Four clips hold the two glass-filled PP shells of a blower housing shut, each gripping a pair of lugs that together measure 7.2 mm across at the tip, 9.44 mm over barbs 3.1 to 3.4 mm behind it, and 8.66 mm across a parallel neck that starts 5.7 mm behind it. Ribs 8.6 mm apart flank the lugs, and the housing wall lies 10.7 mm behind the tip. Air pressure (18 N) and the blower's weight (23 N) put 10.3 N on each clip, which must keep its grip as the plastic creeps in room air from -25 to 50 °C and come off for a motor change; 200,000 are needed a year.

The lugs will creep, so the clip has to follow them as a spring. I stamp it from hard 301 strip, 0.4 mm thick and 7.6 mm wide, which leaves 0.5 mm to each rib.

Its fitted shape grips the neck at 8.65 mm. Each leg is formed 6° further in, so fitting opens it by about 0.6 mm. I estimate a grip of 17 N, still to be tested, against the 10.3 N needed. In the back that gives 17 N × 6.4 mm / (7.6 × 0.4² / 6 mm³) = 540 MPa, where soft stainless would stay bent. Riding over the barbs opens each leg by 0.4 mm more and takes this to about 900 MPa, so the strip must be full hard, which yields at about 965 MPa; half-hard would stay bent too.

The legs lean in by 10° and lie along the slope behind the barbs. The lips turn out by 40° and open the mouth to 11.7 mm as fitted and about 10 mm before, so the clip rides over the 9.44 mm barbs and offers an edge to pull it off. All bends are 2 mm inside, five thicknesses, because hard strip cracks in tight ones.

The part in build123d (millimetres):

```python
"""Spring clip. As it sits, each leg sprung open by 6 degrees; the inside of its back stands on x = 0, 0.3 mm clear of the lugs' tip, and its legs point to +x."""

from build123d import *

CLIP_W = 7.6
CLIP_H = 10
CLIP_T, CLIP_R, CLIP_BEND, CLIP_LEG, CLIP_FLARE, CLIP_LIP = 0.4, 2, 100, 3.5, 50, 1.5

middle = CLIP_R + CLIP_T / 2
with BuildPart() as clip:
    with BuildLine() as path:
        back = Line((-CLIP_T / 2, 0), (-CLIP_T / 2, CLIP_H / 2 - CLIP_R))
        bend = JernArc(back @ 1, back % 1, middle, -CLIP_BEND)
        leg = PolarLine(bend @ 1, CLIP_LEG, 90 - CLIP_BEND)
        flare = JernArc(leg @ 1, leg % 1, middle, CLIP_FLARE)
        PolarLine(flare @ 1, CLIP_LIP, 90 - CLIP_BEND + CLIP_FLARE)
    with BuildSketch(Plane.XZ), Locations((-CLIP_T / 2, 0)):
        Rectangle(CLIP_T, CLIP_W)
    sweep(path=path.wire())
    mirror(about=Plane.XZ)

result = clip.part
```
